A narrow strip closes the front seam of a robot's body and frames a camera and a light. Heights are from the floor, depths forward from the robot's axis. The two 3 mm shells leave a gap that is 54.6 mm wide at its foot, 191 mm up, 15.6 mm wide from 240 to 400 mm, and ends in a slot of 68.6 × 22.6 mm round 496 mm, open at its top because the shells end about 503 mm up there. The outer skin stands 254 mm forward at 191 mm, 221 at 250, 202 at 310 and 197 at 450. The strip must lie flush, bonded to the left shell and backing the right one. It holds a light guide, 12.7 × 135.2 mm, centred 351 mm up, a light board behind that (screws at 274 and 428 mm, face 187 mm forward) and a camera 52 × 15 × 22 mm, its front 197 mm forward at 496 mm. Loads are light; 200 a year.

The strip follows a double curve and carries posts and a socket on its back. At 200 a year that suits printing in tough resin, painted afterwards.

It is 6.2 mm thick in the middle. At the sides the outer 3.2 mm is cut away, so the 3 mm shells lap onto flanges and end flush; the 0.2 mm left over is the glue line on the left and play on the right. The flanges reach 20 mm from the middle and widen to 36 mm at 200 mm up. Below that they are cut back to 22 mm, so the lowest 4 mm of the shells, where the gap is widest, has no flange behind it; nor have the ends of the camera's slot. The visible strip is 0.3 to 0.4 mm smaller than the gap on each side.

The light window is 13 × 136 mm. That leaves only 1 mm of visible strip beside it, but the flanges behind carry on and keep the piece stiff. Two 7 mm posts bring the light board to its depth, with 2.5 mm holes for tapping screws. The camera sits in a socket 14 mm deep with 0.15 mm of play a side.

CAD program (CadQuery, mm):

```python
"""Spine."""

import math
import cadquery as cq

WALL = 3
BASE_POST = 120
CHASSIS_TOP = 71
MAIN_Z = CHASSIS_TOP + BASE_POST
LOWER_ROWS = [(170, 265, 265, 265, 2.65), (191, 254, 254, 254, 2.65), (220, 238, 238, 238, 2.58), (250, 221, 221, 221, 2.48),
              (280, 209, 209, 209, 2.38), (310, 202, 202, 202, 2.32), (360, 199, 199, 200, 2.3), (450, 197, 197, 198, 2.3),
              (560, 196, 196, 196, 2.3), (760, 194, 194, 194, 2.3)]
LOWER_Z = MAIN_Z + 0.2
SPINE_EDGE = [(27, LOWER_Z), (12, 206), (7.5, 240), (7.5, 300), (7.5, 400), (9, 452), (12, 485)]  # half width, z
LIGHT_Z, LIGHT_W = (283, 419), 13
DEPTH_Z, DEPTH_BEZEL, DEPTH_CAMERA = 496, (68, 22), (52, 15, 22)
PILOT = 2.5
DEPTH_FACE = -197
LIGHT_SCREWS = (274, 428)
LIGHT_BOARD_Y = -187
LAP = 0.2


def steps(a, b, count):
    return [a + (b - a) * k / count for k in range(count + 1)]


def blend(rows, z):
    """The row at z, on smooth curves that pass through the given rows and never overshoot them."""
    k = min(max(sum(r[0] <= z for r in rows) - 1, 0), len(rows) - 2)
    h = rows[k + 1][0] - rows[k][0]
    t = (z - rows[k][0]) / h

    def slope(j, i):
        p, q = ((rows[m + 1][i] - rows[m][i]) / (rows[m + 1][0] - rows[m][0]) for m in (max(j - 1, 0), min(j, len(rows) - 2)))
        return 2 * p * q / (p + q) if p * q > 0 else 0

    return [(1 + 2 * t) * (1 - t) ** 2 * rows[k][i] + t * (1 - t) ** 2 * h * slope(k, i)
            + t * t * (3 - 2 * t) * rows[k + 1][i] + t * t * (t - 1) * h * slope(k + 1, i) for i in range(1, len(rows[0]))]


def oval(a, front, rear, n, turn):
    """A point of a rounded square, turn degrees from the front toward +x."""
    s, c = math.sin(math.radians(turn)), -math.cos(math.radians(turn))
    r = (abs(s / a) ** n + abs(c / (front if c < 0 else rear)) ** n) ** (-1 / n)
    return r * s, r * c


def skin_at(rows, z, turn, inset=0.0):
    """A point of the skin at height z, or of the surface that lies inset under it."""
    at = lambda h, t: cq.Vector(*oval(*blend(rows, h), t), h)
    point, h = at(z, turn), z
    for _ in range(3 if inset else 0):
        normal = (at(h, turn + 0.05) - at(h, turn - 0.05)).cross(at(h + 0.05, turn) - at(h - 0.05, turn)).normalized()
        h = z + inset * normal.z
        point = at(h, turn) - normal * inset
    return point


def curve(points):
    return cq.Edge.makeSpline(points, parameters=list(range(len(points))))


def band(rows, z, turns, outer, inner):
    """A piece of wall in section, between two turns and two insets."""
    count = max(round((turns[1] - turns[0]) / 6), 6)
    a, b = ([skin_at(rows, z, t, inset) for t in steps(*turns, count)] for inset in (outer, inner))
    return cq.Wire.assembleEdges([curve(a), cq.Edge.makeLine(a[-1], b[-1]), curve(b[::-1]), cq.Edge.makeLine(b[0], a[0])])


def wall(rows, heights, turns, outer, inner, pitch=18):
    sections = [band(rows, z, turns, outer, inner)
                for z in steps(*heights, max(round((heights[1] - heights[0]) / pitch), 4))]
    return cq.Workplane(obj=cq.Solid.makeLoft(sections))


def spine_outline(grow=0.0):
    """The black spine seen from the front: a waisted strip under the sensor's bezel."""
    edge = [(blend([(z, x) for x, z in SPINE_EDGE], z)[0] + grow, z) for z in (LOWER_Z, 198, 206, 222, 240, 270, 330, 400, 452, 485)]
    left = [(-x, z) for x, z in reversed(edge)]
    foot, neck = edge[0][0] + 12, edge[-1][0]
    strip = (
        cq.Workplane("XZ")
        .moveTo(foot, LOWER_Z - 9)
        .lineTo(*edge[0])
        .spline(edge[1:], includeCurrent=True)
        .lineTo(neck, DEPTH_Z)
        .lineTo(-neck, DEPTH_Z)
        .lineTo(*left[0])
        .spline(left[1:], includeCurrent=True)
        .lineTo(-foot, LOWER_Z - 9)
        .close()
        .extrude(280)
    )
    bezel = (
        cq.Workplane("XZ")
        .center(0, DEPTH_Z)
        .slot2D(DEPTH_BEZEL[0] + 2 * grow, DEPTH_BEZEL[1] + 2 * grow)
        .extrude(280)
    )
    return strip.union(bezel)


spine = wall(LOWER_ROWS, (LOWER_Z, DEPTH_Z + 14), (-12, 12), 0, 2 * WALL + LAP, 10)

# rebates that the two shells lap into
rebates = wall(LOWER_ROWS, (LOWER_Z - 3, DEPTH_Z + 18), (-14, 14), -2, WALL + LAP, 10).cut(spine_outline())
spine = spine.cut(rebates)

# the lap flanges
flanges = (
    cq.Workplane("XZ")
    .polyline([(-36, 200), (-22, 200), (-22, 185), (22, 185), (22, 200), (36, 200), (20, 240), (20, DEPTH_Z - 9), (-20, DEPTH_Z - 9), (-20, 240)])
    .close()
    .extrude(280)
)
spine = spine.intersect(flanges.union(spine_outline(-0.1)))

light_window = (
    cq.Workplane("XZ")
    .center(0, sum(LIGHT_Z) / 2)
    .rect(LIGHT_W, LIGHT_Z[1] - LIGHT_Z[0])
    .extrude(280)
)
spine = spine.cut(light_window)

# socket of the depth camera
socket = (
    cq.Workplane("XZ", origin=(0, DEPTH_FACE + 2, DEPTH_Z))
    .rect(DEPTH_CAMERA[0] + 6, DEPTH_CAMERA[1] + 5)
    .extrude(-14)
    .edges("|Y")
    .fillet(4)
)
camera = cq.Workplane(origin=(0, DEPTH_FACE, DEPTH_Z)).box(DEPTH_CAMERA[0] + 0.3, 60, DEPTH_CAMERA[1] + 0.3)
spine = spine.union(socket).cut(camera)

for z in LIGHT_SCREWS:  # posts of the light board
    board = cq.Workplane("XZ", origin=(0, LIGHT_BOARD_Y, z))
    post = board.circle(3.5).extrude(LIGHT_BOARD_Y - skin_at(LOWER_ROWS, z, 0, WALL).y)
    bore = cq.Workplane("XZ", origin=(0, LIGHT_BOARD_Y, z)).circle(PILOT / 2).extrude(9)
    spine = spine.union(post).cut(bore)

result = spine
```
